Please draw the body of a drive wheel for a 6.5 kg robot mower. Datum: the wheel's middle plane, outward positive, in mm.

- A soft tread, 36 wide, is moulded over it: 92 radius, with 30 lugs to 102, staggered in two rows and evenly spaced.
- A metal hub drives it: a flange 22 across from −17 to −15, then a hexagon of 14 across flats, tapering 0.9 degrees, to +3. A 20 mm washer and an M4 screw hold the wheel on.
- A snap-on cover of 85.5 radius and 2.5 thickness closes the outside flush at +18. Its four hooks, 9 wide at 81 radius, catch at −15.4.

Load: up to 30 N on slopes, blows from kerbs, and up to 4.5 N m of torque. Mud, sun and wet grass all season. Volume: 40,000 a year.

PP stands mud and water, takes knocks without cracking and bonds to a soft TPE tread, so the wheel is moulded in PP and the tread over it. Plain PP turns brittle in the sun, so it must be a black grade with a UV stabiliser.

The rim has a radius of 89 mm, which leaves 3 mm of tread. Under each lug stands a key 2 mm high, so the tread's grip doesn't rest on the bond alone.

The web is 3 mm thick and lies far inward, from −15.5 to −12.5, where the cover's hooks can snap behind it through four windows. Twelve ribs tie hub to rim, and rise at the rim to carry the cover.

The hexagonal socket takes the torque over 18 mm: 4,500 / (6 x 18 x 3.96² / 3) = 8.0 MPa at the corners, which PP bears. It follows the hub's taper with 0.05 mm of play on each side, and the washer holds the wheel against the hub's flange. The mould parts at the middle of the rim and needs no slides.

The model, in build123d:

```python
"""Wheel."""

import math
from build123d import *

WALL = 3
TREAD_W = 36
LUGS = 15
WEB_Z = -15.5
RIM_R = 89
COVER_R = 85.5
HOOK_R = 81
HOOK_W = 9
WHEEL_RIBS = 12
HUB_AF = 14
HUB_Z = -17
HUB_L = 20


def tan(degrees):
    return math.tan(math.radians(degrees))


def polar(radius, count, start=0.0):
    return [(radius * math.cos(a), radius * math.sin(a)) for a in (math.radians(start + 360 * k / count) for k in range(count))]


def outline(points, radius=0.0, plane=Plane.XY):
    """A flat polygon on the plane, its corners rounded."""
    face = Face(Wire.make_polygon([Vector(*p) for p in points]))
    face = face.fillet_2d(radius, face.vertices()) if radius else face
    return plane * (face if face.normal_at().Z > 0 else -face)


def section(*points):
    """A half section (radius, z) to revolve."""
    return outline(points, plane=Plane.XZ)


def raised(face, z0, z1, draft=1.0):
    """The face laid at z0 and drawn to z1, narrowing by the draft."""
    solid = Solid.extrude_taper(face, face.normal_at() * abs(z1 - z0), draft) if draft else Solid.extrude(face, (0, 0, z1 - z0))
    return Pos(0, 0, z0) * (solid if (solid.center().Z > 0) == (z1 > z0) else solid.mirror(Plane.XY))


def cone(radius, z0, z1, at=(0, 0), draft=1.0):
    """A boss or core pin of that radius at z0, narrowing toward z1 by the draft."""
    plane, height = Plane((at[0], at[1], z0), x_dir=(1, 0, 0), z_dir=(0, 0, z1 - z0)), abs(z1 - z0)
    return Solid.make_cone(radius, radius - height * tan(draft), height, plane) if draft else Solid.make_cylinder(radius, height, plane)


def pin(diameter, z0, z1, at=(0, 0)):
    return cone(diameter / 2, z0, z1, at, 0)


def block(width, length, z0, z1, at=(0, 0), radius=0.0, draft=0.0):
    x, y = width / 2, length / 2
    return raised(outline([(at[0] + i * x, at[1] + k * y) for i, k in ((-1, -1), (1, -1), (1, 1), (-1, 1))], radius), z0, z1, draft)


def rib(start, end, root, z0, z1, draft=0.6):
    a, b = Vector(*start), Vector(*end)
    side = (b - a).normalized().cross(Vector(0, 0, root / 2))
    return raised(outline([a - side, b - side, b + side, a + side]), z0, z1, draft)


def along(profile, y0, y1, radius=0.0):
    """A rear profile (x, z) drawn from y0 to y1."""
    return Solid.extrude(outline(profile, radius, Plane.XZ.offset(-y0)), (0, y1 - y0, 0))


def hexagon(across_flats):
    return outline(polar(across_flats / math.sqrt(3), 6))


def wheel_rim():
    """The wheel's outside, with a key under each lug of the tread."""
    half = TREAD_W / 2
    with BuildPart() as rim:
        revolve(section((0, -half), (RIM_R - 0.25, -half), (RIM_R, 0), (RIM_R - 0.25, half), (0, half)))
        add([Rot(0, 0, 180 * k / LUGS) * block(3, 2.4, 0, (-1) ** k * (half - 3), (RIM_R + 0.5, 0), draft=1) for k in range(2 * LUGS)])
    return rim.part


half, web_top, hub_top = TREAD_W / 2, WEB_Z + WALL, HUB_Z + HUB_L
with BuildPart() as wheel:
    add(wheel_rim())
    revolve(section((0, half), (0, hub_top), (10.6, hub_top), (10.9, web_top), (COVER_R - 0.2, web_top), (COVER_R + 0.3, half)), mode=Mode.SUBTRACT)
    add(cone(COVER_R - 0.2, -half, WEB_Z, draft=4), mode=Mode.SUBTRACT)
    # Ribs, which rise at the rim to carry the cover
    spoke = rib((10, 0), (COVER_R + 1, 0), 2.3, web_top - 1, half - 2.5) - along([(0, hub_top - 1), (COVER_R - 30, hub_top + 2), (COVER_R - 8, half - 1), (0, half)], -5, 5)
    add([Rot(0, 0, 360 * (k + 0.5) / WHEEL_RIBS) * spoke for k in range(WHEEL_RIBS)])
    add([raised(hexagon(HUB_AF + 0.1), HUB_Z + 2, hub_top + 1, 0.9), pin(22.4, WEB_Z - 1, HUB_Z + 2)], mode=Mode.SUBTRACT)
    add([Rot(0, 0, 90 * k) * block(4.5, HOOK_W + 1.2, WEB_Z - 1, web_top + 1, (HOOK_R - 2.1, 0), 0.6) for k in range(4)], mode=Mode.SUBTRACT)

result = wheel.part
```
